Pairs of these arms turn the rotation of a cross tube into the lift of a rack carrier's load frame, with a pin through each pair and a 25 mm gap between its arms for the part that they carry. From the axis of the 45 mm steel tube, the 20 mm pin lies 90 mm out; the pin's 44 mm flange rests on the outer arm, with two M5 screws 31 mm apart on the line to the tube, and a fixed tower beside the tube leaves 21 mm for the arm's thickness. Each arm bears 2 kN at the pin and swings 22° either side of level, indoors and in dust, and 6,400 are needed a year.

With 6,400 a year, one flat pattern for every position is worth having. The arm is laser cut from 12 mm S355, which welds well to a steel tube. Both arms of a pair get the two M5 threads, though only the outer one uses them, so there are no inner and outer versions.

The outline is a 35 mm radius round the tube and a 22 mm radius round the pin, joined by tangents. The small end matches the pin's 44 mm flange. Strength asks for little: 2 kN on a 20 × 12 mm eye is 8 MPa, and beside the tube, 67 mm from the pin, it bends a section 12 mm thick and 64 mm deep with 16 MPa. The thickness gives the M5 screws 12 mm of thread.

The tube's hole is 45.3 mm, so the arm slides on for welding. The 20 mm eye is reamed only after that, in line with its partner, because welding would pull finished eyes out of line.

The model, in OpenSCAD:

```openscad
// Lift arm.

$fn = 96;

PIN_D = 20;
EYE_R = 22;
ARM_T = 12;
LEAD_IN = 0.5;
PIN_PCD = 31;
LIFT_ARM = 90;
TUBE_D = 45;
HUB_R = 35;

eps = 0.01;

// Two round ends joined by their tangents.
module strap(length, ra, rb) {
    hull() {
        circle(ra);
        translate([length, 0]) circle(rb);
    }
}

// A through hole that runs down from z = 0, with a lead-in at each end.
module bore(d, length) {
    r = d / 2;
    mouth = r + LEAD_IN + eps;
    rotate_extrude()
        polygon([
            [0, eps], [mouth, eps], [r, -LEAD_IN],
            [r, LEAD_IN - length], [mouth, -length - eps], [0, -length - eps]
        ]);
}

module arm_flat(length) {
    difference() {
        strap(length, HUB_R, EYE_R);
        circle(d = TUBE_D + 0.3);
    }
}

difference() {
    linear_extrude(ARM_T) arm_flat(LIFT_ARM);

    translate([LIFT_ARM, 0, ARM_T]) bore(PIN_D, ARM_T);

    for (x = [PIN_PCD / 2, -PIN_PCD / 2])
        translate([LIFT_ARM + x, 0, -eps])
            cylinder(r = 2.5, h = ARM_T + 2 * eps);  // tapped M5
}
```
